- Passes the swing motor's torque to the input of a hollow reducer, round a fixed cable tube. One per robot, 400 a year.
- Datum: the face of the reducer's input sleeve, on the swing axis; heights are upward from it.
- Input sleeve: 190 mm across, with a 120 mm recess 6 deep and six M8 threads, 20 deep, on a 166 mm circle.
- Motor pinion: 19 teeth of module 4, 20° pressure angle, axis 190 mm away, teeth from 8 to 39 mm up.
- Steadying ball bearing: 120 × 150 × 16, from 51 to 67 mm up. Its outer ring floats in the housing.
- Cable tube: 100 mm outside, fixed, passing right through.
- Peak torque 267 N m, 750 rpm, both directions, in grease.

An axis distance of 190 mm and a 19-tooth pinion of module 4 leave 2 × 190 / 4 − 19 = 76 teeth, a 4:1 step. The teeth run from 10 to 38 mm up, inside the pinion's width at both ends. The tooth force is 267 / 0.152 = 1.76 kN on a 28 mm face, which is light.

The gear is one turned and hobbed piece of 16MnCr5, case hardened, with its teeth and its two seats ground after that. A 119.94 mm spigot, 5 long, centres it in the sleeve's recess. Six M8 screws clamp it, their heads sunk 9 mm into the web.

Above the teeth a 130 mm shoulder carries the bearing at the right height, and the 120.02 mm journal holds the inner ring tight. The 108 mm bore clears the cable tube by 4 mm all round.

The model, in CadQuery:

```python
"""Centre gear."""

import math
import cadquery as cq

PRESS = 0.02
PILOT = 0.06
CLEAR = {8: 9}
COUNTERBORE = {8: 15}


def polar(radius, angle):
    return radius * math.cos(math.radians(angle)), radius * math.sin(math.radians(angle))


J1_MODULE = 4
J1_GEAR_TEETH = 76
BACKLASH = 0.02
EDGE = 0.5


def gap_flank(module, teeth, radius, backlash):
    """A point on the 20 degree involute, for a tooth gap that lies on the x axis."""
    involute = lambda angle: math.tan(angle) - angle
    pressure = math.radians(20)
    roll = math.acos(min(module * teeth / 2 * math.cos(pressure) / radius, 1))
    return polar(radius, math.degrees((math.pi / 2 + backlash) / teeth - involute(pressure) + involute(roll)))


def hob(module, teeth, start, end, backlash=BACKLASH):
    """The tooth gaps; one tooth lies on the x axis."""
    pitch = module * teeth / 2
    root, low = pitch - 1.25 * module, max(pitch * math.cos(math.radians(20)), pitch - module)
    flank = [gap_flank(module, teeth, r, backlash) for r in (root, low, pitch, pitch + 1.2 * module)]
    flank[0] = flank[0][0], min(flank[0][1], 0.48 * module)
    other = [(x, -y) for x, y in flank]
    gap = (
        cq.Workplane("XY", origin=(0, 0, start))
        .moveTo(*other[0])
        .lineTo(*flank[0])
        .lineTo(*flank[1])
        .threePointArc(flank[2], flank[3])
        .lineTo(*other[3])
        .threePointArc(other[2], other[1])
        .close()
        .extrude(end - start)
        .val()
    )
    return cq.Workplane("XY").polarArray(0, 180 / teeth, 360, teeth).eachpoint(lambda place: gap.moved(place))


def make_centre_gear():
    pilot, press, bore = (120 - PILOT) / 2, (120 + PRESS) / 2, 108 / 2
    blank = (
        cq.Workplane("XZ")
        .polyline([
            (bore + EDGE, -5),
            (pilot - EDGE, -5),
            (pilot, -5 + EDGE),
            (pilot, 0),
            (95 - EDGE, 0),
            (95, EDGE),
            (95, 10),
            (156 - EDGE, 10),
            (156, 10 + EDGE),
            (156, 38 - EDGE),
            (156 - EDGE, 38),
            (65, 38),
            (65, 51 - EDGE),
            (65 - EDGE, 51),
            (press, 51),
            (press, 67 - EDGE),
            (press - EDGE, 67),
            (bore + EDGE, 67),
            (bore, 67 - EDGE),
            (bore, -5 + EDGE),
        ])
        .close()
        .revolve(360, (0, 0, 0), (0, 1, 0))
    )
    drilled = (
        blank.copyWorkplane(cq.Workplane("XY", origin=(0, 0, 38)))
        .polarArray(166 / 2, 30, 360, 6)
        .cboreHole(CLEAR[8], COUNTERBORE[8], 9)
    )
    return drilled.cut(hob(J1_MODULE, J1_GEAR_TEETH, 10, 38))


result = make_centre_gear()
```
